Design an indicator for the sliding ball stop on a pitching machine's arm. The coach reads the stop's position on a scale and must be able to repeat it.

The arm is a trough, and the indicator goes on its outside. The trough's floor has an 18 mm flat, then bends of 5 mm outer radius, then sides folded up by 65 degrees that run on for 19 mm. The scale's marks are on one side, 0.9 mm wide, 7 mm long and 8 mm apart, centred 14.5 mm beyond the bend.

Datum is an M6 thumb screw through a slot in the floor; it clamps stop, arm and indicator together. A 4 mm peg on the stop comes through the same slot, 8 mm along the arm, and stands 0.8 mm proud of the floor's outside. The load is only the clamping. Rain and dust; 4,000 a year.

To read true, the indicator must not swing round its screw. It is a saddle of 1 mm stainless sheet, folded to the trough's own shape, and the peg enters a second hole, 4.3 mm wide, 8 mm from the 6.6 mm screw hole. The peg stands 0.8 mm proud, so it stays inside the 1 mm sheet and the thumb screw clamps metal.

The flat is 18.8 mm wide, 0.8 mm more than the trough's, so the saddle slides freely when the screw is loose. Each leg is 8 mm wide and has a 3 x 7 mm window, 14.5 mm beyond the bend. On the scale's side one 0.9 mm mark shows at a time, with an even margin to centre by eye.

Stainless steel 304 needs no coating, which sliding would wear off. The blank is laser-cut with rounded corners, folded twice and tumbled, so it needs no die.

CAD program (CadQuery, mm):

```python
"""Pointer. A saddle over the arm's back; the scale is read through its window.

The trough is drawn floor up, its sides running down: the thumb screw's axis is z, and the floor's outside lies at z = 5.
"""

import math

import cadquery as cq

M6_HOLE = 6.6
ARM_T = 2.5
ARM_FLAT = 18
ARM_FOLD = 65
TICK_AT = 14.5
TICK_L = 7
PEG_X = 8
PEG_HOLE = 4.3
POINTER_T, POINTER_W, POINTER_FLAT, POINTER_SIDE = 1, 8, ARM_FLAT + 0.8, 21
POINTER_R, POINTER_SEAT, WINDOW_W = 3, 13, 3


def side_plane(flat, radius):
    """The outside of a trough's +y side, beyond a bend of that outer radius; the bends' axes lie at z = 0."""
    fold = math.radians(ARM_FOLD)
    normal = cq.Vector(0, math.sin(fold), math.cos(fold))
    return cq.Plane(cq.Vector(0, flat / 2, 0) + normal * radius, (1, 0, 0), normal)


radius = 2 * ARM_T + POINTER_T

side = (
    cq.Workplane(side_plane(POINTER_FLAT, radius))
    .moveTo(-POINTER_W / 2, 0)
    .lineTo(POINTER_W / 2, 0)
    .lineTo(POINTER_W / 2, POINTER_SIDE - POINTER_R)
    .tangentArcPoint((-POINTER_R, POINTER_R))
    .lineTo(-POINTER_W / 2 + POINTER_R, POINTER_SIDE)
    .tangentArcPoint((-POINTER_R, -POINTER_R))
    .close()
    .pushPoints([(0, TICK_AT)])
    .slot2D(TICK_L, WINDOW_W, 90)
    .extrude(-POINTER_T)
)
bend = (
    cq.Workplane("XZ", origin=(0, POINTER_FLAT / 2, 0))
    .center(0, radius - POINTER_T / 2)
    .rect(POINTER_W, POINTER_T)
    .revolve(
        ARM_FOLD,
        (0, -radius + POINTER_T / 2, 0),
        (-1, -radius + POINTER_T / 2, 0),
    )
)
sides = side.union(bend).mirror("XZ", union=True)

seat = (
    cq.Workplane("XY", origin=(0, 0, radius - POINTER_T))
    .rect(POINTER_W, POINTER_FLAT)
    .extrude(POINTER_T)
    .pushPoints([(PEG_X / 2, 0)])
    .slot2D(PEG_X + POINTER_SEAT, POINTER_SEAT)
    .extrude(POINTER_T)
    .pushPoints([(0, 0)])
    .circle(M6_HOLE / 2)
    .cutThruAll()
    .pushPoints([(PEG_X, 0)])
    .circle(PEG_HOLE / 2)
    .cutThruAll()
)

result = seat.union(sides)
```
